Sand grinds away the floor of a slurry pump faster than the rest. This floor must be a separate piece that the owner can replace.

Datum: the impeller's axis, with angles from the line to the outlet.

- Below is a flat steel deck with an 80 mm inlet on the axis and two M6 threads, at 70 mm and ±90°.
- Above, the casing stands on the part. Its inside is a spiral from radius 114 at 40° to 162 at 315°, with an outlet pocket of radius 35 centred 146 out at 0°. Its wall is 10 thick and carries a sealing cord.
- Six M10 screws pass through to the deck at (radius, angle): 143, 40°; 145, 100°; 152, 160°; 162, 220°; 176, 280°; 200, 336°.
- The impeller, 190 across, runs 1 mm above.
- Slurry with 15 mm stones at 3 bar.
- 40 a year, plus spares.

Abrasion decides the material: wear steel of 450 HB, hard as delivered, so nothing has to be heat-treated and warped. A flat plate can be laser-cut from it, which makes a cheap spare.

The plate is 8 thick. The deck supports it all over, so the thickness is there to be worn, not to carry bending. It reaches under the whole spiral and the casing's wall, so that no slurry scours the deck's top face, and the casing stands on it metal to metal. That keeps the 1 mm running gap true. Six rounded lobes, 14 mm about each screw, carry the casing's feet, with 11 mm holes.

Two M6 screws hold the plate while the pump is off. They lie under the impeller, so their holes are countersunk to 13.6 and the heads end just below the surface.

The model, in build123d:

```python
"""Wear plate. The pump's renewable floor: it lies under the whole volute, and the casing stands on it metal to metal."""

import math
from build123d import *

SIDES = (-1, 1)  # right, left
CLEAR = {4: 4.5, 6: 6.6, 8: 9, 10: 11, 12: 13.5, 20: 22}  # clearance holes
OUTLET_R = 146
OUTLET_BORE = 66
INLET_D, WEAR_T, WEAR_SCREWS, WEAR_SINK = 80, 8, 70, 13.6
VOLUTE = [(114, 40), (118, 90), (123, 135), (137, 225), (162, 315)]  # radius, angle; 17 clear at the tongue
CASE_WALL = 10
CASE_FEET = [(143, 40), (145, 100), (152, 160), (162, 220), (176, 280), (200, 336)]  # radius, angle


def polar(r, angle, centre=(0, 0)):
    return centre[0] + r * math.cos(math.radians(angle)), centre[1] + r * math.sin(math.radians(angle))


def holes(places, d):
    with Locations(*places):
        Circle(d / 2, mode=Mode.SUBTRACT)


WEAR_HOLES = [(0, s * WEAR_SCREWS) for s in SIDES]


def wear_blank():
    with BuildPart() as plate:
        with BuildSketch():
            add(volute(CASE_WALL))
            add(casing_feet())
            holes([(0, 0)], INLET_D)
            holes([polar(*foot) for foot in CASE_FEET], CLEAR[10])
        extrude(amount=WEAR_T)
    return plate.part


def casing_feet():
    with BuildSketch() as feet:
        for r, a in CASE_FEET:
            with Locations(Location(polar(r - 12, a), a)):
                SlotCenterToCenter(24, 28)
    return feet.sketch


def volute(grow):
    """The spiral of the casing, out to the pocket under the outlet, grown by so much."""
    p = [polar(r + grow, a) for r, a in VOLUTE]
    with BuildSketch() as outline:
        with BuildLine():
            arc = ThreePointArc(*p[:3])
            for point in p[3:]:
                arc = TangentArc(arc @ 1, point, tangent=arc % 1)
            mouth = CenterArc((OUTLET_R, 0), OUTLET_BORE / 2 + 2 + grow, -15, 105)
            RadiusArc(p[-1], mouth @ 0, -170)
            Line(mouth @ 1, p[0])
        make_face()
    return outline.sketch


with BuildPart() as plate:
    add(wear_blank())
    with Locations(*[(x, y, WEAR_T) for x, y in WEAR_HOLES]):
        CounterSinkHole(CLEAR[6] / 2, WEAR_SINK / 2, counter_sink_angle=90)

result = plate.part
```
